- This is the inner length of a drone's folding arm: it joins the body to the fold. Distances run outward from its inner end.
- Two clamps, each 10 mm wide and bored 35 mm, hold it at 10 and 110 mm.
- A 4 mm dowel comes up from below at 10 mm. It sets the arm's reach and roll, and ends 16 mm from the tube's axis.
- The fold's sleeve has a socket 35.2 mm across and 44 mm deep, with its floor at 244 mm. The tube is bonded into it. Two M3 screws enter from the sides at 214 mm, and their tips also stop 16 mm from the axis.
- The arm's wiring is pulled through, so nothing may stand into the bore. Only a rubber cable bush does: it is pushed 8 mm into the inner end and guards the wiring from the edge.
- Worst load: 156 N upward, 615 mm from the inner end.
- 300 a year, flown outdoors.

Clamps and socket settle the outside at 35 mm and the length at 244 mm. What remains is the wall and the metal.

The largest bending is at the outer clamp's face, 115 mm along: 156 N x 500 mm = 78 N m. A 1.5 mm wall has a section modulus of 1,268 mm³, so the stress is 61 MPa, about a quarter of what 6061-T6 bears. A 1 mm wall would reach 88 MPa and would hold too. But the screws and the dowel would then stand 0.5 mm into the bore and could cut the wiring. At 1.5 mm they end flush.

The tube is sawn from stock. The dowel's hole is 4.03 mm and goes through the lower wall only, for little play in roll. The screws' holes are 3.1 mm, so that they slip in and find their thread in the sleeve. One jig makes them all, which keeps the dowel square to the screws. Saw and drill leave burrs in the bore, which could cut the wiring too, so both ends and all three holes are deburred inside before the tube is fitted.

The model, in OpenSCAD:

```openscad
// Root tube. Z runs outward from its inner end; its +X side lies down.

$fn = 96;

CLAMP_AT = [115, 215];
ROOT_PIN = [4, 10];  // in each inner clamp; it sets the arm's reach and stands its rotors upright
ROOT_PIN_PLAY = 0.03;
TUBE_D = 35;
TUBE_WALL = 1.5;
SOCKET_L = 44;
ROOT_R = 105;
SPLIT_R = 368;
SLEEVE_L = 63;
TUBE_SCREW_D = 3;
TUBE_SCREW_IN = 14;  // from the mouth of each sleeve; two screws key each bonded tube, and end flush with its bore
ROOT_TUBE_L = SPLIT_R - SLEEVE_L + SOCKET_L - ROOT_R;
TUBE_SCREW_R = SPLIT_R - SLEEVE_L + TUBE_SCREW_IN;

eps = 0.01;

module ring(outer, inner, high) {
    difference() {
        cylinder(d = outer, h = high);
        translate([0, 0, -eps])
            cylinder(d = inner, h = high + 2 * eps);
    }
}

module cross_hole(d, z) {
    translate([0, 0, z])
        rotate([90, 0, 0])
            cylinder(d = d, h = 60, center = true);
}

module pin_hole(d, z) {
    translate([0, 0, z])
        rotate([0, 90, 0])
            cylinder(d = d, h = TUBE_D);
}

difference() {
    ring(TUBE_D, TUBE_D - 2 * TUBE_WALL, ROOT_TUBE_L);
    cross_hole(TUBE_SCREW_D + 0.1, TUBE_SCREW_R - ROOT_R);
    pin_hole(ROOT_PIN[0] + ROOT_PIN_PLAY, CLAMP_AT[0] - ROOT_R);
}
```
